Cards of different types share one rack. This part must stop a card in a wrong slot before its plug's pins touch the socket.

Datum: midway between the plug's two fixing holes, on the board's top. y runs toward the socket, z up; sizes in mm.

- Fixing holes at x ±44.45. The plug's ears there are 6 high; its body rises to 9.4.
- The plug's M2.5 x 16 screws also hold this part. Their heads are 4.5 wide and 1.6 high; the board (1.6) and nuts (2) lie below.
- Nothing above z 13.7.
- Pin tips at y 9.2.
- The rack has twelve coding places at 6 pitch, centred on x 0, from z 10 up. Its stops stand 1.5 behind the socket's front. For this card they fill places 6 and 8, counted from -x; other cards differ.
- Push: 90 N on any one place.
- 500 a year for this code.

Every slot code needs its own pattern, so the comb is moulded in PBT-GF30 V0 with all twelve teeth, and teeth 6 and 8 are milled off afterwards. One mould serves all codes. A 4.5 mm cutter covers a whole tooth, 2 x 3.6 mm, and goes 0.4 mm into the bar so that no stub is left.

The teeth reach y 12.7, 3.5 mm past the pins, so a wrong card strikes with its pins 2 mm short of the socket.

Notches mark where a tooth can be snapped off. They lie above and below, which keeps a mid-height push central on the neck: 90 N on about 4.0 mm² is 23 MPa. Draft makes the lower edge touch first, so the neck's strength is to be tested.

Posts 4 mm high stand on the plug's ears and take the screws' clamp, so the bar clears the plug by 0.6 mm. The ears are 1.9 mm thick: the heads stay at z 13.5, and the screws pass their nuts by 0.5 mm.

The part in CadQuery (millimetres):

```python
"""Coding comb."""

import cadquery as cq

M25_CLEAR = 2.8
DRAFT = 1
FIX_X = 88.9 / 2
PLUG_L = 94
COMB_BAR_L, COMB_D, COMB_REAR, COMB_T = 82.6, 7.7, 5, 3.6
COMB_EAR_T = 1.9  # thin, so that the screws pass their nuts and their heads stay under 13.7 over the board
COMB_POST_D, COMB_POST_H = 5, 4  # the posts take the screws' clamp; the bar stays clear of the plug
TEETH, TOOTH_PITCH, TOOTH_W, TOOTH_TIP = 12, 6, 2, 12.7
NOTCH_W, NOTCH_DEPTH, NOTCH_R = 1.4, 1, 0.3
STUB_D, STUB_DEPTH = 4.5, 0.4
CODE = (6, 8)  # these teeth come out to key the card to its slot; cut, where a fitter would snap them
CODE_XS = [(n - (TEETH + 1) / 2) * TOOTH_PITCH for n in CODE]


def tooth_notch():
    """The groove across the teeth's roots, at which they snap off."""
    return (
        cq.Workplane("YZ", origin=(0, COMB_REAR, 0))
        .polyline([(0, 0), (NOTCH_W / 2, -NOTCH_DEPTH), (NOTCH_W, 0), (NOTCH_W / 2, NOTCH_DEPTH)])
        .close()
        .extrude(TEETH * TOOTH_PITCH / 2, both=True)
        .edges(">Z or <Z")
        .fillet(NOTCH_R)
    )


def uncoded_comb():
    """As moulded, with all its teeth. The origin lies between its screws, in the bar's underside."""
    notch = tooth_notch()
    bar_centre = (0, COMB_REAR - COMB_D / 2, 0)
    bar = cq.Workplane("XY", origin=bar_centre).rect(COMB_BAR_L, COMB_D).extrude(COMB_T, taper=DRAFT)
    teeth = (
        cq.Workplane("XY", origin=(0, TOOTH_TIP / 2, 0))
        .rarray(TOOTH_PITCH, 1, TEETH, 1)
        .rect(TOOTH_W, TOOTH_TIP)
        .extrude(COMB_T, taper=DRAFT)
    )
    ears = (
        cq.Workplane("XY", origin=bar_centre)
        .placeSketch(cq.Sketch().rect(PLUG_L, COMB_D).vertices().fillet(0.8))
        .extrude(COMB_EAR_T, taper=DRAFT)
    )
    posts = (
        cq.Workplane("XY")
        .rarray(2 * FIX_X, 1, 2, 1)
        .circle(COMB_POST_D / 2)
        .extrude(-COMB_POST_H, taper=DRAFT)
    )
    holes = (
        cq.Workplane("XY")
        .rarray(2 * FIX_X, 1, 2, 1)
        .circle(M25_CLEAR / 2)
        .extrude(2 * COMB_POST_H, both=True)
    )
    return (
        bar.union(teeth)
        .cut(notch)
        .cut(notch.translate((0, 0, COMB_T)))  # the lower notch keeps a push on a tooth central
        .union(ears)
        .union(posts)
        .cut(holes)
    )


stubs = (
    cq.Workplane("XZ")
    .workplane(offset=STUB_DEPTH - COMB_REAR)
    .pushPoints([(x, COMB_T / 2) for x in CODE_XS])
    .circle(STUB_D / 2)
    .extrude(-TOOTH_TIP)
)

result = uncoded_comb().cut(stubs)
```
